- Joins a small servo motor to the strain-wave reducer that turns a robot's tool, and fixes both in the wrist housing.
- Datum: the floor of a round seat in the housing, Ø94 and 2 mm deep, with eight M4 threads on Ø84.
- Motor, behind: 60 mm square flange, 7 thick; pilot Ø50 × 3; four M5 holes on Ø70, each at an angle midway between two of the housing's M4 threads.
- Reducer, in front: flange Ø93, 7 thick; spigot Ø58 × 3; eight M4 holes on Ø84.
- The two flanges stand 10 mm apart, and the motor's shaft passes between them.
- Motor and reducer must share one axis.
- Grease must stay in the reducer, and dust out.
- Peak torque at the reducer: 66 N m.
- 800 needed a year.

Motor and reducer must be concentric, so one ring carries both pilots. It is a C45 disc, Ø93.9 × 10 mm, with bores of Ø58 and Ø50. The smaller lies behind the larger, so both are turned in one chucking, together with the rim.

Each joint has an O-ring of 2 mm cord. The Ø58 bore is 4.6 mm deep: 3 for the reducer's spigot and 1.6 for the ring squeezed under it. The motor's side has a face groove, also 1.6 deep. Between this groove and the floor of the Ø58 bore 3.8 mm of steel remain.

The motor is screwed on first, by four M5 threads through the disc. An M5x16 uses 9 mm of them, and steel carries its full preload at that length. Eight long M4 screws then pass reducer and disc into the housing. At about 6 kN each they hold 8 × 6 × 0.15 × 42 = 300 N m by friction, against 66.

CAD program (build123d, mm):

```python
"""J6 adapter."""

import math
from typing import NamedTuple
from build123d import *

class Holes(NamedTuple):
    """Like holes that go into a face. kind: through, countersunk, tapped, tapped through, reamed or reamed to the end. seat: a counterbore that comes down to the face from above."""
    on: Plane
    at: list
    d: float
    depth: float
    kind: str = "through"
    seat: float = 0
    above: float = 0
    fine: float = 0
    point: bool = True  # False: a flat bottom

    @property
    def pitch(self):
        return self.fine or PITCH[self.d]

    @property
    def drill(self):
        if "tapped" in self.kind:
            return self.d - self.fine if self.fine else TAP_DRILL[self.d]
        return REAM_DRILL[self.d] if "reamed" in self.kind else self.d


class Seat(NamedTuple):
    """A round bore from above a face to a depth under it, with a lead-in at the face. With no depth it is a spot face."""
    on: Plane
    d: float
    depth: float = 0
    lead: float = 0
    above: float = 7


class Groove(NamedTuple):
    """The groove of an O-ring in a face, by its outer diameter."""
    on: Plane
    d: float


class Flat(NamedTuple):
    """A milled face with round corners."""
    on: Plane
    wide: float
    high: float
    corner: float = 10
    above: float = 7


class PinSlot(NamedTuple):
    """A slot for a dowel that only clocks a piece. It lies along the face's x, which points to the pilot or dowel that locates the piece."""
    on: Plane
    depth: float


class Motor(NamedTuple):
    """A servo motor with brake and encoder: its flange face is z = 0, its shaft points to +z, its sockets lie on +x."""
    name: str
    frame: float
    pilot: float
    circle: float
    bolt: float
    flange: float
    shaft: float
    shaft_long: float
    key: float
    end_screw: float
    stator: float
    brake: float
    encoder: float
    amps: float
    grams: float
    rpm: int = 3000


class Reducer(NamedTuple):
    """A reducer with its own output bearing. The back of its flange is z = 0; flange, body and output end at those heights."""
    name: str
    flange_d: float
    body_d: float
    output_d: float
    spigot: float
    flange: float
    body: float
    output: float
    bolts: list
    bolt: float
    output_bolts: list
    output_bolt: float
    input_d: float
    grams: float


def along_z(z, x=0, y=0, way=1):
    return Plane((x, y, z), (1, 0, 0), (0, 0, way))


def polar(r, angle):
    return r * math.cos(math.radians(angle)), r * math.sin(math.radians(angle))


def circle_of(count, d, first=0):
    return [polar(d / 2, first + 360 * k / count) for k in range(count)]


PITCH = {3: 0.5, 4: 0.7, 5: 0.8, 6: 1, 8: 1.25, 10: 1.5, 12: 1.75, 14: 2, 20: 2.5, 32: 1.5}
TAP_DRILL = {3: 2.5, 4: 3.3, 5: 4.2, 6: 5, 8: 6.8, 10: 8.5, 12: 10.2, 14: 12, 20: 17.5}
REAM_DRILL = {4: 3.9, 6: 5.8, 10: 9.8}
CLEAR = {3: 3.4, 4: 4.5, 5: 5.5, 6: 6.6, 8: 9, 10: 11, 12: 13.5, 14: 15.5}
SUNK_HEAD = 13.44  # ISO 10642, M6
DRILL_POINT = 0.3  # of the diameter
PLAY, WIDE_PLAY = 0.04, 0.1  # taken off a pilot, and off a short wide spigot
JOURNAL = 0.01
SLIDE = 0.02
PIN = 4
PIN_SLOT = (6, PIN + SLIDE)  # long and wide (4 F8)
LEAD = 0.8  # lead-in of each seat
O_GROOVE = (1.6, 2.65)
FLANGE_X = 140
MOTOR_J1 = Motor("2 kW", 130, 110, 145, 8, 13, 22, 55, 6, 6, 125, 35, 25, 9.5, 10500)
MOTOR_WRIST = Motor("400 W", 60, 50, 70, 5, 7, 14, 30, 5, 5, 78, 30, 22, 2.8, 1700)
MOTOR_J6 = Motor("200 W", 60, 50, 70, 5, 7, 11, 25, 4, 4, 56, 26, 19, 1.6, 1200)
REDUCER_J4 = Reducer("hollow strain wave reducer size 32 50:1", 142, 120, 112, 17, 16, 22, 27, circle_of(12, 132, 15), 6, circle_of(12, 100, 15), 5, 45, 4500)
REDUCER_J6 = Reducer("strain wave reducer size 20 50:1, greased for life, flange to order: output 8 x M4 on 44",
                     93, 79, 54, 3, 7, 36, 40, circle_of(8, 84, 22.5), 4, circle_of(8, 44, 22.5), 4, 30, 980)
SPIGOT_J6 = 58
BELT_PITCH = 5
BELT_CORD = 0.57
PULLEY_GAP, PULLEY_HUB, PULLEY_HUB_D, PULLEY_FLANGE, PULLEY_FACE, PULLEY_NOSE = 10, 7.5, 30, 1.5, 10, (28, 2.5)
TEETH_J4, TEETH_J5 = (53, 24, 31), (85, 20, 24)  # belt, driver, driven
MODULE = 1.75
PINION_TEETH = 24
WHEEL_TEETH = 96
PINION_WIDE = 22
WHEEL_WIDE = 16
WHEEL_WEB = 9
WHEEL_BORE = 80
WHEEL_RECESS = 114
PINION_HUB_D, PINION_LONG = 34, MOTOR_J1.shaft_long - PULLEY_GAP + 0.5  # the hub stands on the shaft's shoulder, and the end washer clamps it there
BEARINGS = {"6815": (75, 95, 10), "6810": (50, 65, 7), "6816": (80, 100, 10)}
GLAND_PLATE = (100, 6)
GLAND_BOSS = (64, 54, 18)
GLAND_THREAD = 32
DECK_LOW = 158
TUBE_D, TUBE_BORE, TUBE_PILOT, TUBE_FLANGE, TUBE_TOP = 62, 50.8, 68, (92, 6), 304
TUBE_LEAD = (57.5, 6.2)  # 20 degrees, for the lip seal (ISO 6194)
TUBE_SEAT = 21
LINER_BORE, LINER_HEAD, LINER_LONG = 44, (60, 8), 156  # an acetal liner hangs in the tube and stands out at both ends
J4_MOTOR_X = -14
BRIDGE_X = -21
SHAFT_BORE = 29
SHAFT_D = 37
SHAFT_FLANGE = (70, 6)
SHAFT_X = 146
SLEEVE_D = 25.4
SLEEVE_WALL = 2
SLEEVE_LONG = 256
SLEEVE_SEAT = 25.7
SLEEVE_LIP = 23.5
RING_X, RING_D, ROOT_SPIGOT = 197, 146, (84, 3)
ROOT_X = 214
ADAPTER_D = 94
ADAPTER_THICK = 10
ADAPTER_FLOOR = ADAPTER_THICK - REDUCER_J6.spigot - O_GROOVE[0]  # an O-ring lies under the reducer's spigot
TRUNNION_BORE = 46
TRUNNION_PILOT = 54
TRUNNION_SHOULDER = (86, 7)
TRUNNION_LONG = 26
TOOL_NECK, TOOL_D, TOOL_DISC, TOOL_X = 61, 70, 16, 113
TOOL_SPIGOT, TOOL_RECESS = (63, 6), (31.5, 6)  # ISO 9409-1-50-4-M6: h8 and H7
ADAPTER_CUTS = {
    "motor screws": Holes(along_z(ADAPTER_THICK), circle_of(4, MOTOR_J6.circle, 45), 5, ADAPTER_THICK, "tapped through"),
    "reducer screws": Holes(along_z(ADAPTER_THICK), REDUCER_J6.bolts, CLEAR[4], ADAPTER_THICK),
}
ADAPTER_SEAL = Groove(along_z(0, way=-1), SPIGOT_J6)  # against the motor's flange


def turned(profile, on=Plane.XY):
    """A profile of (radius, height) revolved about a face's normal."""
    with BuildPart() as part:
        with BuildSketch(Plane(on.origin, on.x_dir, -on.y_dir)):
            Polygon(*profile, align=None)
        revolve(axis=Axis(on.origin, on.z_dir))
    return part.part


def rod(d, low, high, on=Plane.XY, bore=0):
    return turned([(bore / 2, low), (d / 2, low), (d / 2, high), (bore / 2, high)], on)


def prism(on, wide, high, low, top, corner):
    with BuildPart() as part:
        with BuildSketch(on.offset(low)):
            RectangleRounded(wide, high, corner)
        extrude(amount=top - low)
    return part.part


def drilled_depth(holes):
    """How deep the drill's full diameter goes."""
    if holes.kind.startswith("tapped"):
        return holes.depth + holes.pitch * (2 if holes.kind == "tapped" else 4)
    return holes.depth + (1.5 if holes.kind == "reamed" else 0.5)


def cutters(cut):
    """What a machined feature takes away."""
    if isinstance(cut, Flat):
        return [prism(cut.on, cut.wide, cut.high, 0, cut.above, cut.corner)]
    if isinstance(cut, PinSlot):
        with BuildPart() as slot:
            with BuildSketch(cut.on.offset(-cut.depth)):
                SlotOverall(*PIN_SLOT)
            extrude(amount=cut.depth + 0.5)
        return [slot.part]
    if isinstance(cut, Groove):
        return [rod(cut.d, -O_GROOVE[0], 0.5, cut.on, cut.d - 2 * O_GROOVE[1])]
    r = cut.d / 2
    if isinstance(cut, Seat):
        mouth = [(r, -cut.lead), (r + cut.lead + 0.2, 0.2)] if cut.lead else []
        return [turned([(0, -cut.depth), (r, -cut.depth), *mouth, (mouth[-1][0] if mouth else r, cut.above), (0, cut.above)], cut.on)]
    deep, core = drilled_depth(cut), r if cut.kind == "reamed to the end" else cut.drill / 2
    full = cut.depth + (2 * cut.pitch if cut.kind == "tapped through" else 0)
    step = [(core, -full), (r, -full)] if core < r else []
    mouth = [(r, 0), (cut.seat / 2, 0), (cut.seat / 2, cut.above + 1), (0, cut.above + 1)] if cut.seat else [(r, 0.5), (0, 0.5)]
    if cut.kind == "countersunk":
        mouth = [(r, r - SUNK_HEAD / 2), (SUNK_HEAD / 2 + 0.5, 0.5), (0, 0.5)]
    hole = turned([(0, -deep - 2 * core * DRILL_POINT * cut.point), (core, -deep), *step, *mouth])
    return [cut.on.location * Pos(x, y) * hole for x, y in cut.at]


def machine(*cuts):
    for cut in cuts:
        add(cutters(cut), mode=Mode.SUBTRACT)


def pulley_r(teeth):
    return teeth * BELT_PITCH / (2 * math.pi) - BELT_CORD


def stepped(*steps, edge=0.5):
    """Steps (diameter, from, to) as a profile whose free corners are chamfered; a negative edge makes it a bore."""
    points, out = [], math.copysign(1, edge)
    for k, (d, low, high) in enumerate(steps):
        r = d / 2
        points += [(r - edge, low), (r, low + abs(edge))] if k == 0 or out * (d - steps[k - 1][0]) > 2 else [(r, low)]
        points += [(r, high - abs(edge)), (r - edge, high)] if k == len(steps) - 1 or out * (d - steps[k + 1][0]) > 2 else [(r, high)]
    return points


def bored(*steps):
    return stepped(*steps, edge=-0.5)


def pulley_shape(teeth, nose):
    r, face = pulley_r(teeth), PULLEY_HUB + PULLEY_FLANGE
    top = face + PULLEY_FACE
    steps = [(PULLEY_HUB_D, 0, PULLEY_HUB), (round(2 * r + 6), PULLEY_HUB, face), (2 * r, face, top)] + nose * [(PULLEY_NOSE[0] + 0.06, top, top + PULLEY_NOSE[1])]
    return stepped(*steps, edge=0.3), bored((MOTOR_WRIST.shaft, 0, steps[-1][2]))


BELT_X = PULLEY_GAP + PULLEY_HUB + PULLEY_FLANGE  # from a motor's flange to the teeth of its pulley
SHAFT_JOURNAL_R = (BEARINGS["6810"][0] + JOURNAL) / 2
SHAFT_SEAT, SHAFT_TEETH = SHAFT_X - BRIDGE_X, SHAFT_X - J4_MOTOR_X + BELT_X
RING_THICK, TOOL_LONG = ROOT_X - RING_X, FLANGE_X - TOOL_X
RING_FLOOR = RING_THICK - ROOT_SPIGOT[1] - 1
FLANGE_R, NOSE_R = 21.5, PULLEY_NOSE[0] / 2
SHAPES = {
    "cable tube": (stepped((TUBE_FLANGE[0], -TUBE_FLANGE[1], 0), (TUBE_PILOT - PLAY, 0, TUBE_SEAT),
                           (TUBE_D, TUBE_SEAT, TUBE_TOP - DECK_LOW))[:-2] + [(TUBE_D / 2, TUBE_TOP - DECK_LOW - TUBE_LEAD[1]), (TUBE_LEAD[0] / 2, TUBE_TOP - DECK_LOW)],
                   stepped((TUBE_BORE, -TUBE_FLANGE[1], TUBE_TOP - DECK_LOW), edge=-1.5)),
    "tube liner": (stepped((TUBE_BORE + 0.08, -LINER_LONG, 0), (LINER_HEAD[0], 0, LINER_HEAD[1]), edge=1),
                   [(LINER_BORE / 2 + 1.5, -LINER_LONG), (LINER_BORE / 2, 4 - LINER_LONG), (LINER_BORE / 2, 0), (LINER_BORE / 2 + 1.5, 5), (LINER_BORE / 2 + 5, LINER_HEAD[1])]),
    "pinion": (stepped((PINION_HUB_D, 0, PINION_LONG - PINION_WIDE), (MODULE * (PINION_TEETH + 2), PINION_LONG - PINION_WIDE, PINION_LONG)), bored((MOTOR_J1.shaft, 0, PINION_LONG))),
    "centre wheel": (stepped((MODULE * (WHEEL_TEETH + 2), 0, WHEEL_WIDE)), bored((WHEEL_BORE, 0, WHEEL_WEB), (WHEEL_RECESS, WHEEL_WEB, WHEEL_WIDE))),
    "gland plate": (stepped((GLAND_PLATE[0], 0, GLAND_PLATE[1]), edge=1) + [(GLAND_BOSS[0] / 2, GLAND_PLATE[1]), (GLAND_BOSS[1] / 2, GLAND_BOSS[2])],
                    bored((GLAND_THREAD, 0, GLAND_BOSS[2]))),
    "J4 ring": (stepped((RING_D, 0, RING_THICK)),
                bored((REDUCER_J4.output_d, 0, 3), (SLEEVE_SEAT, 3, RING_FLOOR - 2), (SLEEVE_LIP, RING_FLOOR - 2, RING_FLOOR), (ROOT_SPIGOT[0], RING_FLOOR, RING_THICK))),
    "J4 shaft": (stepped((SHAFT_FLANGE[0], 0, SHAFT_FLANGE[1])) + [(SHAFT_D / 2, SHAFT_FLANGE[1]), (SHAFT_D / 2, SHAFT_SEAT - 26), (26.5, SHAFT_SEAT - 4), (26.5, SHAFT_SEAT),
                 (SHAFT_JOURNAL_R, SHAFT_SEAT), (SHAFT_JOURNAL_R, SHAFT_SEAT + 8), (pulley_r(TEETH_J4[2]), SHAFT_SEAT + 9),
                 (pulley_r(TEETH_J4[2]), SHAFT_TEETH + PULLEY_FACE)], bored((SHAFT_D, 0, 3), (SHAFT_BORE, 3, SHAFT_TEETH + PULLEY_FACE))),
    "cable sleeve": (stepped((SLEEVE_D, 0, SLEEVE_LONG), edge=0.4), stepped((SLEEVE_D - 2 * SLEEVE_WALL, 0, SLEEVE_LONG), edge=-0.4)),
    "pulley 20": pulley_shape(TEETH_J5[1], False),
    "pulley 24": pulley_shape(TEETH_J5[2], True),
    "pulley flange": ([(FLANGE_R - 0.5, 0), (FLANGE_R, 0.5), (FLANGE_R, PULLEY_NOSE[1])], [(NOSE_R + 0.3, 0), (NOSE_R, 0.3), (NOSE_R, PULLEY_NOSE[1])]),
    "trunnion": (stepped((TRUNNION_PILOT - PLAY, -4, 0), (TRUNNION_SHOULDER[0], 0, TRUNNION_SHOULDER[1]), (BEARINGS["6816"][0] + JOURNAL, TRUNNION_SHOULDER[1], TRUNNION_LONG)),
                 stepped((TRUNNION_BORE, -4, TRUNNION_LONG), edge=-1.5)),
    "J6 adapter": (stepped((ADAPTER_D - WIDE_PLAY, 0, ADAPTER_THICK)), bored((MOTOR_J6.pilot, 0, ADAPTER_FLOOR), (SPIGOT_J6, ADAPTER_FLOOR, ADAPTER_THICK))),
    "tool flange": (stepped((TOOL_NECK, 0, TOOL_LONG - TOOL_DISC), (TOOL_D, TOOL_LONG - TOOL_DISC, TOOL_LONG - TOOL_SPIGOT[1]),
                            (TOOL_SPIGOT[0] - SLIDE, TOOL_LONG - TOOL_SPIGOT[1], TOOL_LONG), edge=LEAD),
                    bored((REDUCER_J6.output_d, 0, 3), (8, 3, TOOL_LONG - TOOL_RECESS[1]), (TOOL_RECESS[0], TOOL_LONG - TOOL_RECESS[1], TOOL_LONG))),
}


def blank(name):
    outside, bore = SHAPES[name]
    with BuildSketch(Plane.XZ) as half:
        Polygon(*outside, *bore[::-1], align=None)
    revolve(half.sketch, Axis.Z)


with BuildPart() as part:
    blank("J6 adapter")
    machine(*ADAPTER_CUTS.values(), ADAPTER_SEAL)

result = part.part
```
